The control board of a drone's camera mount lies in an open box, 50 mm square outside with 5 mm corners, which needs covering against spray and dust. Measured from the box's rim, the board's upper face is 8.4 down; it rests loose on four posts at (±18, ±18) from the centre, which have pilot holes for 2.2 mm tapping screws under the board's own 2.6 mm holes. Connectors 4 high stand on the board at x ±18, within 6 of the middle line; their leads leave through a notch in the box's wall on each of these two sides, 14 wide and 8 deep from the rim. The craft's nose leaves 8 above the rim. The yearly need is 100, one per craft, and the box shakes with the rotors.

One set of screws can hold both lid and board, if the lid reaches down to the board. So the lid is a 2 mm plate, 50 mm square with 5 mm corners to match the box, with four round legs 8.4 mm long underneath.

Each leg is 6 mm across with a 2.6 mm hole. A screw through it presses leg, board and post together, so the board can't rattle and the plate isn't bent when the screws are tightened. The legs stand at the board's corners, clear of the connectors at the middle of its sides.

Printing in PA12 powder makes plate and legs in one piece without a tool, which suits 100 a year. The plate and the screw heads on it take about 4 of the 8 mm under the nose.

A flat lid alone shuts only the top of the box and leaves the two lead notches, 14 x 8 mm each, open to spray and dust right beside the connectors. So each notch gets a plug of closed-cell foam, 15 wide, 9 high and 4 thick, slit from the top for the leads and glued to the notch's foot, flush with the box's outside. It is 1 mm larger than the notch both ways, so that the notch's sides and the lid squeeze it shut round the leads. These are plugged in and laid in the slits before the lid goes on. The two plugs are cut from 4 mm foam sheet and aren't in the model, which is of the lid alone.

The model, in CadQuery:

```python
"""Gimbal lid."""

import cadquery as cq


def four(x, y):
    return [(x, y), (-x, y), (-x, -y), (x, -y)]


WALL = 2
GIMBAL_BOX = (50, 18)
GIMBAL_BOARD_SCREWS = four(18, 18)
GIMBAL_BOARD_Z = 8
BOARD = 1.6

size, high = GIMBAL_BOX
drop = high - GIMBAL_BOARD_Z - BOARD

# also squeezes the foam plug in each of the box's lead notches
lid = (
    cq.Workplane("XY")
    .box(size, size, WALL, centered=(True, True, False))
    .edges("|Z")
    .fillet(5)
)
bosses = cq.Workplane("XY").pushPoints(GIMBAL_BOARD_SCREWS).circle(6 / 2).extrude(-drop)

result = (
    lid.union(bosses)
    .faces(">Z")
    .workplane(origin=(0, 0, WALL))
    .pushPoints(GIMBAL_BOARD_SCREWS)
    .hole(2.6)
)
```
